This rib closes the outer end of an unmanned aircraft's wing panel, just inside the removable tip. It keeps the section in shape where the tip plugs in; at 4 g the tip brings about 150 N of lift.

Datum: the section's leading edge on the chord plane, y aft, z up. The chord is 339.5 mm and the shell is 1.5 mm thick. The upper outside rises to 31 mm at y = 98. The underside is flat from y = 68, where it is 20.8 mm down, and rises aft at 4 degrees.

Spars end on the inboard side and the tip's spigot on the outboard side, with 4.6 mm between them. A 3 mm cable and a 3 mm air hose pass near y = 42, z = 3. A 4 mm hinge rod passes at y = 229.6, z = 5.8, and must slide out through the rib when the tip is off.

Two per aircraft, 60 a year, one for each side.

The load is small and spread round the whole edge, so stiffness for little weight matters more than strength. That suits plywood. A 4 mm sheet fits the 4.6 mm between spar ends and spigot, and gives a 4 mm edge to bond to the shell.

The outline stands 0.15 mm inside the shell for adhesive. It stops 40 mm ahead of the trailing edge, where the section gets thin. The rib is about 47 mm deep at its deepest.

A laser cuts outline and openings in one go:
- a 32 × 12 mm slot in the nose for cable and hose
- a 30 × 16 mm slot further aft, which saves weight
- a 6 mm hole round the 4 mm rod

That hole has nearly 1 mm of clearance all round, so the rod draws freely and the plywood never acts as a bearing. The plate has no handed features, so one drawing serves both wings.

CAD program (build123d, mm):

```python
"""Wing rib I.

Here x runs aft and y up. The origin is the leading edge of the wing's root, on the chord plane: 24.7 mm ahead of this section's own leading edge.
"""

import math
from build123d import *

def sin(degrees):
    return math.sin(math.radians(degrees))


def tan(degrees):
    return math.tan(math.radians(degrees))


bond = 0.15  # glue line
tumblehome = 2.5
half_width = 148
wing_y, wing_z, dihedral, incidence = 707, 134, 2.5, 4
root_chord, kink_x, kink_chord, kink_sweep, tip_length, tip_chord = 490, 2060, 338, 25, 380, 140
wing_wall = 1.5
wing_edge = 1.8
nose_draft = 0.025  # draft at the seam of two formed skins
upper_foil = [(0, 0), (0.048 * nose_draft, 0.048), (0.13, 0.092), (0.29, 0.092), (0.52, 0.092), (0.8, 0.043)]
flat_from = 0.2  # the underside is flat from this share of the chord
spar_y, spar_t, web_t, cap_w, cap_t, rib_t, root_rib_t = 128, 3, 4, 25, 3, 4, 6
tip_spigot = 20
rib_stations = [195, 380, 595, 806, 1055, 1298, 1600, 1820, kink_x - tip_spigot - rib_t / 2]
joiner_rib, joiner_rib_t, tank_rib = 1, 8, 5  # the rib that takes the joiner's end, and the one beyond the tank
nose_spar_d = 12
nose_spar_y = 7.7
socket_d = 44
joiner_at = (98, 17)
engaged = 385
tank_span = (10.5, 1250.5)
tank_front = 145
tank_z = 7.5
tank_root = (24.5, 11)
tank_end = (18.5, 10)
tank_sleeve_t = 2
tank_play = 1.5
hinge_d = 4
aileron_chord = 110
aileron_nose = 15
aileron_z = 5.8
X, Y, Z = Vector(1, 0, 0), Vector(0, 1, 0), Vector(0, 0, 1)


def inset(points, wall):
    """An open line of points, moved to its right by wall."""
    points = [Vector(*p) for p in points]
    normals = [Vector((b - a).Y, (a - b).X).normalized() for a, b in zip(points, points[1:])]
    normals = [normals[0], *normals, normals[-1]]
    return [p + (a + b) * (wall / (1 + a.dot(b))) for p, a, b in zip(points, normals, normals[1:])]


def lining(points, wall):
    """The inside of a skin whose first point lies on its seam, and whose last is trimmed square."""
    nose, *rest, tail = inset(points, wall)
    return [Vector(nose.X, 0), *rest, tail + (tail - rest[-1]) * ((points[-1][0] - tail.X) / (tail - rest[-1]).X)]


def rounded(points, radii=0):
    """A closed outline on XY whose corners have these radii."""
    points = [Vector(*p) for p in points]
    radii = radii if isinstance(radii, (list, tuple)) else [radii] * len(points)
    corners = []
    for before, p, after, r in zip(points[-1:] + points, points, points[1:] + points[:1], radii):
        a, b = (before - p).normalized(), (after - p).normalized()
        half = a.get_angle(b) / 2
        corners.append((p + a * (r / tan(half)), p + (a + b).normalized() * (r / sin(half) - r), p + b * (r / tan(half))) if r else (p,))
    edges = []
    for this, following in zip(corners, corners[1:] + corners[:1]):
        edges += [Edge.make_three_point_arc(*this)] if len(this) == 3 else []
        edges.append(Edge.make_line(this[-1], following[0]))
    return Wire(edges)


def patch(points, radii=0):
    """That outline as a face that looks up."""
    face = Face(rounded(points, radii))
    return face if face.normal_at().Z > 0 else -face


def box_corners(x0, x1, y0, y1):
    return [(x0, y0), (x1, y0), (x1, y1), (x0, y1)]


def chain(points, curves):
    """Edges through a foil's points: so many cubic curves, then straight flanks."""
    points = [Vector(*p) for p in points]
    rest = points[3 * curves:]
    return [Edge.make_bezier(*points[3 * k:3 * k + 4]) for k in range(curves)] + [Edge.make_line(a, b) for a, b in zip(rest, rest[1:])]


def height(points, curves, y):
    """How high such a chain is at y."""
    points = [Vector(*p) for p in points]
    for k in range(curves):
        a, b, c, d = points[3 * k:3 * k + 4]
        if y <= d.X:
            low, high = 0, 1
            for _ in range(30):
                t = (low + high) / 2
                p = a * (1 - t) ** 3 + b * (3 * t * (1 - t) ** 2) + c * (3 * t * t * (1 - t)) + d * t ** 3
                low, high = (t, high) if p.X < y else (low, t)
            return p.Y
    rest = points[3 * curves:]
    a, b = next(((a, b) for a, b in zip(rest, rest[1:]) if y <= b.X), rest[-2:])
    return a.Y + (b.Y - a.Y) * (y - a.X) / (b.X - a.X)


trailing_slope = (root_chord - kink_chord - kink_sweep) / kink_x


def trailing(x):
    return root_chord - trailing_slope * x


def leading(x):
    if x <= kink_x:
        return kink_sweep * x / kink_x
    return kink_sweep + (trailing(kink_x + tip_length) - tip_chord - kink_sweep) * (x - kink_x) / tip_length


def wing_depth(x, y):
    """How far the flat underside lies below the chord plane."""
    return wing_edge + (trailing(x) - y) * tan(incidence)


def wing_upper(x, short=0.0):
    lead, chord = leading(x), trailing(x) - leading(x) - short
    return [(lead + u * chord, v * chord) for u, v in upper_foil] + [(lead + chord, wing_edge)], 2


def wing_lower(x, short=0.0):
    lead, chord = leading(x), trailing(x) - leading(x) - short
    flank = [(lead + u * chord, wing_depth(x, lead + u * chord + short)) for u in (flat_from / 3, flat_from, 1)]
    return [(lead, 0), (lead + 0.034 * chord * nose_draft, 0.034 * chord), *flank], 1


def foil_outline(upper, lower, wall=0.0):
    """The closed outline of a section, or with wall the inside of its skins."""
    top, bottom = lining(upper[0], wall), [Vector(p.X, -p.Y) for p in lining(lower[0], wall)]
    return Wire(chain(top, upper[1]) + [Edge.make_line(top[-1], bottom[-1])] + chain(bottom, lower[1]))


def point(place, x=0.0, y=0.0, z=0.0):
    return (place * Pos(x, y, z)).position


def way(place, axis):
    return point(place, *axis) - place.position


def frame(origin, x_dir, z_dir):
    return Location(Plane(origin, x_dir, z_dir))


def shrunk(corners, by):
    """A clockwise outline, moved inward."""
    return [tuple(p)[:2] for p in inset([corners[-1], *corners, corners[0]], by)[1:-1]]


WING = Pos(half_width - wing_z * tan(tumblehome), wing_y, wing_z) * Rot(0, -dihedral, 0) * Rot(-incidence, 0, 0)


def underside(x, y, depth=wing_depth):
    """A place on the wing's flat underside (or at another depth), in the wing's frame, its z upward."""
    here, out, back = (Vector(u, v, -depth(u, v)) for u, v in ((x, y), (x + 1, y), (x, y + 1)))
    return frame(here, out - here, (out - here).cross(back - here))


def wing_ceiling(x, y):
    return height(inset(wing_upper(x)[0], wing_wall + bond), 2, y)


def cap_top(x):
    ends = [min(wing_ceiling(u, spar_y + k * cap_w / 2) for k in (-1, 1)) for u in (0, kink_x)]
    return ends[0] + (ends[1] - ends[0]) * x / kink_x


def tank_section(x, wall=0.0, play=0.0):
    """The tank across the wing at a station, about its middle plane."""
    share = (x - tank_span[0]) / (tank_span[1] - tank_span[0])
    front, rear = (a + (b - a) * share for a, b in zip(tank_root, tank_end))
    nose, back = tank_front - play, web_front(x) - 8 + play
    return rounded(shrunk([(nose, -front), (nose, front), (back, rear), (back, -rear)], wall), 8 - wall)


def web_front(x):
    return trailing(x) - aileron_chord - (aileron_nose + 3 + web_t) * math.hypot(1, trailing_slope)


spar_span = (root_rib_t + 0.1, rib_stations[-1] - rib_t / 2 - 0.1)
spar_middle = sum(spar_span) / 2
JOINER = frame(point(WING, 0, *joiner_at), Y, X)
LOWER_CAP = underside(spar_middle, spar_y) * Pos(0, 0, wing_wall + bond + cap_t / 2)
UPPER_CAP = frame((spar_middle, spar_y, cap_top(spar_middle) - cap_t / 2), (kink_x, 0, cap_top(kink_x) - cap_top(0)), (cap_top(0) - cap_top(kink_x), 0, kink_x))
rib_ts = [joiner_rib_t if k == joiner_rib else rib_t for k in range(len(rib_stations))]


def mid(t):
    """The plane on which a centred plate is sketched."""
    return Plane.XY.offset(-t / 2)


def drill(places, d, depth):
    with Locations(*places):
        Hole(d / 2, depth)


def wing_inside(x, end):
    """A section of the room between the wing's skins, from its nose back to end."""
    return Face(foil_outline(wing_upper(x), wing_lower(x), wing_wall + bond)) & patch(box_corners(-10, end, -100, 100))


def socket_spot(x):
    """Where the joiner's axis passes a station of the wing."""
    origin, axis = point(WING.inverse() * JOINER), way(WING.inverse() * JOINER, Z)
    return tuple(origin + axis * ((x - origin.X) / axis.X))[1:]


lap_z, cable_way = 8, 42  # where ribs and spar web are halved into each other, and how far behind the nose the cables run
k = 8

x, t, last = rib_stations[k], rib_ts[k], k == len(rib_stations) - 1
lower, upper = (tuple(point(cap, x - spar_middle))[1:] for cap in (LOWER_CAP, UPPER_CAP))
with BuildPart() as part:
    with BuildSketch(mid(t)):
        add(wing_inside(x + t / 2, trailing(x) - 40 if last else web_front(x + t / 2) - 0.1))
        with Locations((leading(x) + cable_way, 3)):
            SlotOverall(32, 12, mode=Mode.SUBTRACT)
        if not last:
            add(patch(box_corners(-10, leading(x) + nose_spar_y + nose_spar_d / 2 + bond, -50, 50)), mode=Mode.SUBTRACT)
            with Locations(Pos(*lower) * Rot(0, 0, incidence) * Pos(0, -4), Pos(*upper) * Pos(0, 4)):
                Rectangle(cap_w + 0.3, cap_t + 8.2, mode=Mode.SUBTRACT)
            add(patch(box_corners(spar_y - spar_t / 2 - 0.1, spar_y + spar_t / 2 + 0.1, -50, lap_z + 0.1)), mode=Mode.SUBTRACT)
        if x < engaged:
            with Locations(socket_spot(x)):
                Circle(socket_d / 2 + 0.1 + t / 2 * tan(dihedral), mode=Mode.SUBTRACT)
        if x < tank_span[1]:
            with Locations((0, tank_z)):
                add(Face(tank_section(x - t / 2, -tank_sleeve_t, tank_play)), mode=Mode.SUBTRACT)
        elif k > tank_rib:
            with Locations((spar_y + 42 + (45 if last else 12), 6)):
                SlotOverall(30 if last else 64, 16, mode=Mode.SUBTRACT)
    extrude(amount=t)
    if last:
        drill([Pos(trailing(x) - aileron_chord, aileron_z)], hinge_d + 2, t)

result = part.part
```
